When a robot's power fails, a hand-pulled cable opens the spring brake behind each motor. The cable's conduit needs a fixed end: an 8 mm push-in ferrule with a 12 mm head, 66 mm from the brake's axis, in line with the tip of the brake's lever. The brake is 76 mm in diameter, and three M4 screws pass through it on a 66 mm circle, one of them directly opposite the ferrule. Its flat rear face, with a 19 mm bore, is free. Allow for a pull of 100 N along the brake's axis. The part sits inside a closed hull that may be damp. Ten a year.

The brake's own screws can hold the bracket, so it needs no fixing of its own: a flat ring that goes under their heads, with one arm out to the cable. It is laser-cut from 3 mm S235, tumbled to take the edges off, and zinc plated against damp.

The ring is 78 mm across, with three 4.5 mm holes and a 36 mm opening that leaves the brake's bore free. The arm is 16 mm wide, which gives the ferrule's 12 mm head a full seat and leaves 4 mm of steel beside its 8 mm hole.

The arm bends where it leaves the ring, 28 mm from the cable: 100 × 28 / 24 = 117 MPa, half the yield strength. It gives by about 0.1 mm there, so almost none of the cable's stroke is lost.

The part in FreeCAD (millimetres):

```python
"""Release bracket. Under the brake's screws; the conduit of the release cable ends in its eye."""

import math
import FreeCAD as App
import Part
from FreeCAD import Vector

CLEAR = {3: 3.4, 4: 4.5, 5: 5.5, 6: 6.6, 8: 9, 10: 11}  # clearance holes, ISO 273 medium
BRAKE_D = 76
BRAKE_PCD = 66
BRAKE_HUB = 18
RELEASE_ARM = 66
RELEASE_T = 3
FERRULE_D = 8
BRAKE_HOLES = [(BRAKE_PCD / 2 * math.cos(math.radians(a)), BRAKE_PCD / 2 * math.sin(math.radians(a))) for a in (90, 210, 330)]

# outline: a disc with a round-ended arm towards -y
disc_r = BRAKE_D / 2 + 1
arm_r = 16 / 2
y_joint = -math.sqrt(disc_r**2 - arm_r**2)
disc_right = Vector(arm_r, y_joint, 0)
disc_left = Vector(-arm_r, y_joint, 0)
end_left = Vector(-arm_r, -RELEASE_ARM, 0)
end_right = Vector(arm_r, -RELEASE_ARM, 0)
outline = Part.Wire([
    Part.Arc(disc_right, Vector(0, disc_r, 0), disc_left).toShape(),
    Part.LineSegment(disc_left, end_left).toShape(),
    Part.Arc(end_left, Vector(0, -RELEASE_ARM - arm_r, 0), end_right).toShape(),
    Part.LineSegment(end_right, disc_right).toShape(),
])
plate = Part.Face(outline).extrude(Vector(0, 0, RELEASE_T))

holes = [Part.makeCylinder(BRAKE_HUB, RELEASE_T + 2, Vector(0, 0, -1))]
for x, y in BRAKE_HOLES:
    holes.append(Part.makeCylinder(CLEAR[4] / 2, RELEASE_T + 2, Vector(x, y, -1)))
holes.append(Part.makeCylinder(FERRULE_D / 2, RELEASE_T + 2, Vector(0, -RELEASE_ARM, -1)))

result = plate.cut(holes)
Part.show(result)
```
